Rain falls through a slot beside a robot's lid hinge. Below it are electronics. Design a vessel that catches this water and also anchors the lid's return spring. Datum: x from the centreline, y rearward, z up.

- It hangs from a ring, underside z = 639, on M4 threads at x = -64 and -28, y = 232. The slot spans x = -54 to -38, y = 221 to 325.
- A lid arm, 3 mm thick at x = -47, swings inside it about y = 314, z = 660. Its toe runs on a 102 mm radius, from y = 326, z = 559 to y = 214, z = 639. With the lid shut, the toe's back reaches y = 333.4 between z = 560 and 590.
- The hinge's foot lies under the ring from y = 290 to 324, inboard of x = -44. It is 3 mm thick, and its screws' heads reach down to z = 633.8.
- Spring: 12 mm across, at x = -43. Its lower eye sits on a 4 mm pin at y = 280, z = 457, with up to 24 N.
- At assembly, a pin with a 10 mm head must pass from inboard at y = 286.5, z = 612.4.
- Drain hose: 7.5 mm bore.
- The body shell's inner face stands behind the vessel at y = 338.5. A display board at y = 320 reaches up to z = 547.
- 50 a year.

The vessel must follow a swinging arm, then narrow to a deep shaft for the spring. Printing in PA12 powder makes that in one piece with its lugs and hose barb; at 50 a year no tool would pay. The nylon is sealed afterwards, because printed walls can seep.

It is 26 mm wide with 2 mm walls. The upper part follows the toe's path with about 4 mm or more to spare. A rear pocket takes the toe when the lid is shut, with only 1 mm left behind it. Below, a shaft goes down to z = 445.

The spring's pin crosses both walls in 4.1 mm holes, so 24 N puts at most 15 N on a wall. It is glued in, which keeps it in place and seals both holes. A 14 mm port in the inboard wall lets the lid's pin in, and is plugged afterwards. A notch at the top clears the hinge's foot.

The floor drains through an 8 mm barb with a 5.5 mm bore. A plain stub would stretch the 7.5 mm hose by only 0.5 mm, and need a clip to keep it on. So the barb ends in a 9 mm ridge, which stretches the hose by 1.5 mm and holds it with a square back edge; no pressure pushes it off. The tip tapers to 7.2 mm, so that the hose starts easily. Two 3 mm lugs take the screws.

The model, in FreeCAD:

```python
"""Spring well."""

import FreeCAD as App
import Part
from FreeCAD import Vector
from math import cos, radians, sin

RIM_Z = 645
HINGE = (314, 660)
CRANK_R = 55
CRANK_ANGLE = 60
HINGE_FOOT, EAR_R = 34, 10
WELL_T, WELL_LUG, WELL_PORT, BARB = 2, 3, 14, (8, 5.5, 14)  # the barb's diameter, bore and length
BARB_RIDGE = (9, 7.2, 4)  # its diameter, the tip's diameter, and the length of the taper between them
HINGE_WELL_X = 46
HINGE_WELL_W = 26
SPRING_WELL_LOW = 445
HINGE_DRAIN_Y = 256
HINGE_WELL_SCREWS = [(s * HINGE_WELL_X + x, 232) for s in (-1, 1) for x in (-18, 18)]
RETURN_AT = (280, 457)
ANCHOR_D = 4
RING_T = 6
RING_Z = RIM_Z - RING_T
X = Vector(1, 0, 0)


def polar(r, angle, centre=(0, 0)):
    return centre[0] + r * cos(radians(angle)), centre[1] + r * sin(radians(angle))


def crank_pin(angle=0):
    return polar(CRANK_R, 180 + CRANK_ANGLE - angle, HINGE)


def well_fittings(screws, middle, drain):
    """The lugs by which a well hangs under the top ring, and the barb of its drain hose."""
    fittings = []
    z = RING_Z - WELL_LUG
    for x, y in screws:
        lug = Part.makeBox(abs(x - middle), 11, WELL_LUG, Vector(min(x, middle), y - 11 / 2, z))
        lug = lug.fuse(Part.makeCylinder(11 / 2, WELL_LUG, Vector(x, y, z)))
        fittings.append(lug.cut(Part.makeCylinder(4.8 / 2, WELL_LUG, Vector(x, y, z))))
    tip = drain - Vector(0, 0, BARB[2])
    fittings.append(Part.makeCylinder(BARB[0] / 2, BARB[2] - BARB_RIDGE[2], tip + Vector(0, 0, BARB_RIDGE[2])))
    # the ridge that holds the hose
    fittings.append(Part.makeCone(BARB_RIDGE[1] / 2, BARB_RIDGE[0] / 2, BARB_RIDGE[2], tip))
    return fittings


def hinge_well(side, low):
    """It catches the rain that falls through a lid arm's slot."""
    x = side * HINGE_WELL_X
    points = [(207, RING_Z + 5), (207, 630), (222, 597), (248, 570), (248, low), (296, low), (296, 551), (336.5, 553), (336.5, 594), (329, 602), (329, RING_Z + 5)]
    outline = [Vector(x - HINGE_WELL_W / 2, y, z) for y, z in points]
    outside = Part.Face(Part.makePolygon(outline + outline[:1]))
    inside = outside.makeOffset2D(-WELL_T)
    inside.translate(X * WELL_T)

    screws = [p for p in HINGE_WELL_SCREWS if p[0] * side > 0]
    well = outside.extrude(X * HINGE_WELL_W)
    well = well.multiFuse(well_fittings(screws, x, Vector(x, HINGE_DRAIN_Y, low))).removeSplitter()
    well = well.cut(inside.extrude(X * (HINGE_WELL_W - 2 * WELL_T)))
    well = well.cut(Part.makeBox(100, 200, 10, Vector(x - 50, 180, RING_Z)))

    foot_y = HINGE[0] + EAR_R - HINGE_FOOT
    well = well.cut(Part.makeBox(2 * HINGE_WELL_X, HINGE_FOOT + 2, 13, Vector(-HINGE_WELL_X, foot_y - 1, RING_Z - 13 / 2)))  # for the hinge bracket
    well = well.cut(Part.makeCylinder(WELL_PORT / 2, HINGE_WELL_W, Vector(x, *crank_pin()), X * -side))
    well = well.cut(Part.makeCylinder(BARB[1] / 2, BARB[2] + WELL_T, Vector(x, HINGE_DRAIN_Y, low - BARB[2])))
    return well.removeSplitter()


def make_spring_well():
    well = hinge_well(-1, SPRING_WELL_LOW)
    anchor = Part.makeCylinder((ANCHOR_D + 0.1) / 2, 2 * HINGE_WELL_X, Vector(0, *RETURN_AT), X * -1)
    return well.cut(anchor).removeSplitter()


result = make_spring_well()
Part.show(result)
```
